- Decorative edging along the top and bottom of a drawer front, 475 wide and 109.5 high.
- Datum: the front's outer edge, on its face; y toward the middle of the drawer, z outward.
- The rail under the drawer and the uprights beside it stand 7 proud of this face, and the edging should finish level with them. The writing bed above the drawer stands 5.8 proud.
- At each corner it meets an upright edging of the same section.
- Two handle plates reach to within 33 of the edge.
- Below each plate hangs a drop handle. Its back is at z 8.3, and it reaches down to y 7 from the lower edge, so it hangs over this part.
- No load but knocks and dusting.
- Two to a drawer, one such drawer in each piece: 200 a year.

Rails and drop handle decide the thickness. At 7 the outer edge is level with the rail and the uprights. Along the top it stands 1.2 in front of the writing bed, whose edge is set back for the fall. Where the handle hangs, the section has already fallen to 6, which leaves 2.3 behind it.

The section is 16 wide, about half of the room beside the handle plates. It keeps its full 7 for the first 4 mm, falls in a round and a hollow, and ends as a flat 1.5 thick at the inner edge. That edge is thin enough to look like part of the front, without being a feather that breaks.

It is run as one strip of oak with round and ball cutters, then cut at 45 degrees at both ends, 475 long on the outer edge. The mitres let the curve turn the corner. Its flat back is glued to the front.

The part in CadQuery (millimetres):

```python
"""Narrow drawer border."""

from math import radians, tan
import cadquery as cq

WIDTH = 595
SIDE = 16
INNER = WIDTH / 2 - SIDE
UPRIGHT = 22
LOPER = 20
LOPER_PLAY = 0.5
LOPER_X = INNER - LOPER_PLAY - LOPER
UPRIGHT_X = LOPER_X - LOPER_PLAY - UPRIGHT
DRAWER_PLAY = 1
DRAWER_HALF = [half - DRAWER_PLAY for half in (UPRIGHT_X, INNER, INNER)]
BORDER = 16
BORDER_THICK = 7

n = 0
length = 2 * DRAWER_HALF[n]
start = 45
end = -45

section = (
    cq.Workplane("YZ")
    .lineTo(0, BORDER_THICK)
    .lineTo(4, BORDER_THICK)
    .radiusArc((9, 4), 5.7)
    .radiusArc((14, 1.5), -6.3)
    .lineTo(BORDER, 1.5)
    .lineTo(BORDER, 0)
    .close()
)

# plan of the border, with its mitred ends
plan = (
    cq.Workplane("XY")
    .polyline([
        (-length / 2, 0),
        (length / 2, 0),
        (length / 2 + BORDER * tan(radians(end)), BORDER),
        (-length / 2 + BORDER * tan(radians(start)), BORDER),
    ])
    .close()
    .extrude(BORDER_THICK)
)

result = section.extrude(length, both=True).intersect(plan)
```
